The machine's rear right foot stands behind the frame, not under it. Please design the arm that carries it. Yearly need: 12.

The arm starts from the vertical back face of a hollow steel beam. This beam is 200 mm high with its underside 120 mm above the floor, has a 4 mm wall, and its corners are rounded to 8 mm. The foot's axis is vertical and lies 150 mm behind that face. The foot has an M16 stud whose tip is 165 mm above the floor, and its lock nut tightens upward against the arm at a height of 128 mm.

Four feet carry the frame. If the frame, taken as 1,300 kg with all it carries, rocks on two of them, this one takes 1,300 × 9.81 / 2 = 6.4 kN upward. The floor is dry and indoors, and the frame is painted.

This is a cantilever with a thread near its end. A solid square bar of S235, sawn to 175 mm, does both jobs without a separate nut or sole, and is welded to the beam, with a gusset on top, and coated with it.

The foot's 6.4 kN acts 150 mm from the weld: 960 N m. In a 40 mm bar, without the gusset's help, this gives 960,000 / (40³ / 6) = 90 MPa at the root, against a yield of 225 MPa at this thickness. A 30 mm bar would reach 213 MPa, which leaves almost nothing for a knock during levelling.

The M16 hole is tapped through the full 40 mm, and the stud fills 37 mm of it. Beyond its axis the bar goes on for 25 mm, so 17 mm of metal is left at the end.

The underside lies at 128 mm, where the nut needs it. That is also where the beam's rounded corner ends, so the whole end of the bar meets a flat face. The beam's 4 mm wall takes the same moment, and under the bar alone it would be too weak. The bar's top edge would press on it with 960,000 / 40 = 24 kN, but in S235 yield lines form round the bar at about (4 + 4π) × 235 × 4² / 4 = 15.6 kN. So a 10 mm gusset, also of S235, is welded on top of the bar and to the beam: 100 mm long, and 144 mm high, so that it ends at the beam's upper rounded corner. The moment then acts over 184 mm, from corner to corner, with 5.2 kN at each, where the beam's top and bottom walls back it. The gusset's two tips are cut 10 mm blunt, so that the welds can run round them. Arm, gusset and beam should be load-tested together.

The part in OpenSCAD (millimetres):

```openscad
// Outrigger. A solid bar behind the beam that takes the rear foot, with a gusset up the beam's face
// y counts back from the beam's face, and z up from the bar's underside, 128 above the floor

$fn = 96;

OUTRIGGER_LENGTH = 175;
WIDTH = 40;
HEIGHT = 40;
HOLE_D = 16;
HOLE_INSET = 25;  // from the rear end to the hole's axis
GUSSET_LENGTH = 100;
GUSSET_HEIGHT = 144;  // from the bar's top to the beam's upper rounded corner
GUSSET_THICK = 10;
GUSSET_TIP = 10;  // its blunt ends, round which the welds run
eps = 0.01;

difference() {
    union() {
        translate([-WIDTH / 2, 0, 0])
            cube([WIDTH, OUTRIGGER_LENGTH, HEIGHT]);

        // gusset, drawn in y and z
        translate([-GUSSET_THICK / 2, 0, 0])
            rotate([90, 0, 90])
                linear_extrude(height = GUSSET_THICK)
                    polygon([
                        [0, HEIGHT - eps],
                        [GUSSET_LENGTH, HEIGHT - eps],
                        [GUSSET_LENGTH, HEIGHT + GUSSET_TIP],
                        [GUSSET_TIP, HEIGHT + GUSSET_HEIGHT],
                        [0, HEIGHT + GUSSET_HEIGHT]
                    ]);
    }

    translate([0, OUTRIGGER_LENGTH - HOLE_INSET, -eps])
        cylinder(d = HOLE_D, h = HEIGHT + 2 * eps);
}
```
